- Insulates an earthed steel tray from three live bars that pass close under it, at 480 V. Wanted: 25.4 mm through air wherever nothing solid lies between.
- Datum: middle of the tray's underside in y, middle of the panel in x; z outward, mm.
- Tray: x -154 to 216; walls with outer faces at y ±130, 62 high. Rivet holes of 4 mm at x -142 and 155: z 47 in the lower wall, z 14 in the upper.
- Bars: along y, 8 thick, left faces at x -78.55, 4 and 86.55, tops at z -12.5.
- Three leads come through the tray at x -110.55, -28 and 54.55, y -110. Their strain reliefs snap in with barbs 17 wide.
- A rail's tabs lie under the tray from x 203 outward and may shift by 2.
- A shroud's flanges lie on the upper wall from z 23.
- Annual need: 1,000.

With 12.5 mm between bars and tray, air alone is not enough, so a solid sheet has to lie between them. Flame-retardant polypropylene, 0.8 mm thick, takes little of that gap: 11.7 mm remain.

It is one piece, die-cut and folded hot under the tray and up both walls, so no seam lies over the bars. Four push rivets hold it in the walls, and none of them points down at live metal.

The lower wall is covered to 60 mm. On the upper wall the sheet stops at 22 mm, just under the shroud's flanges. On the right its floor ends at x 200, which leaves 3 mm to the rail's tabs, enough for their 2 mm of shift.

Three 19 mm holes let the barbs of the strain reliefs through. The nearest rim is 22.5 mm to the side of a bar and 12.5 mm above it. Bare tray there is √(22.5² + 12.5²) = 25.7 mm away, just over the 25.4 wanted.

CAD program (FreeCAD, mm):

```python
"""Tray liner. One insulating sheet, folded under the tray and up both its walls. Origin: on the tray's underside, midway between its walls, at the panel's middle in x."""

import FreeCAD as App
import Part
from FreeCAD import Vector

BOX_T = 2
BEND_R = 2
TAB_Z = 125
BAR_PITCH = 82.55
STRAP_T = 4
BAR_FACES = [STRAP_T + BAR_PITCH * i for i in (-1, 0, 1)]  # left faces of the three bars
TRAY_T = 2
TRAY_Y = 378
TRAY_L = 260
TRAY_WALL_X = (-154, 216)
TRAY_WALL_H = 62
FEED_ASIDE, FEED_Y = 32, 268  # each feed lead rises through the tray beside its own bar
FEED_BUSHING = dict(hole=15.9, flats=14.3, head=19, proud=7.5, length=18.5, cord=9.2)  # strain reliefs
LINER_T = 0.8
LINER_RIGHT = 200
LINER_RIVET_X, LINER_RIVET_Z, LINER_FAR_H = (-142, 155), {-1: 172, 1: 139}, 22  # heights by end
PUSH_RIVET_HOLE = 4
WALL_RELIEF = BEND_R + 1.5 * BOX_T
FEED_HOLES = [(x - FEED_ASIDE, FEED_Y) for x in BAR_FACES]

left, right = TRAY_WALL_X
inner = TRAY_L / 2
outer = inner + LINER_T
near_h = TRAY_WALL_H - TRAY_T

section = [
    (-outer, near_h), (-outer, -LINER_T), (outer, -LINER_T), (outer, LINER_FAR_H),
    (inner, LINER_FAR_H), (inner, 0), (-inner, 0), (-inner, near_h),
]
points = [Vector(left, y, z) for y, z in section]
liner = Part.Face(Part.makePolygon(points + points[:1])).extrude(Vector(right - left, 0, 0))

# bends: the inside corners first, then the outside ones
for z, r in ((0, BEND_R), (-LINER_T, BEND_R + LINER_T)):
    corners = [e for e in liner.Edges
               if abs(e.BoundBox.XLength - (right - left)) < 0.01 and abs(e.CenterOfMass.z - z) < 0.01]
    liner = liner.makeFillet(r, corners)

# clears the rail
cuts = [Part.makeBox(right - LINER_RIGHT, 2 * TRAY_L, WALL_RELIEF + LINER_T,
                     Vector(LINER_RIGHT, -TRAY_L, -LINER_T))]
for x, y in FEED_HOLES:
    cuts.append(Part.makeCylinder(FEED_BUSHING["head"] / 2, LINER_T, Vector(x, y - TRAY_Y, -LINER_T)))
for e, z in LINER_RIVET_Z.items():
    for x in LINER_RIVET_X:
        cuts.append(Part.makeCylinder(PUSH_RIVET_HOLE / 2, TRAY_L, Vector(x, 0, z - TAB_Z), Vector(0, e, 0)))

result = liner.cut(cuts)
Part.show(result)
```
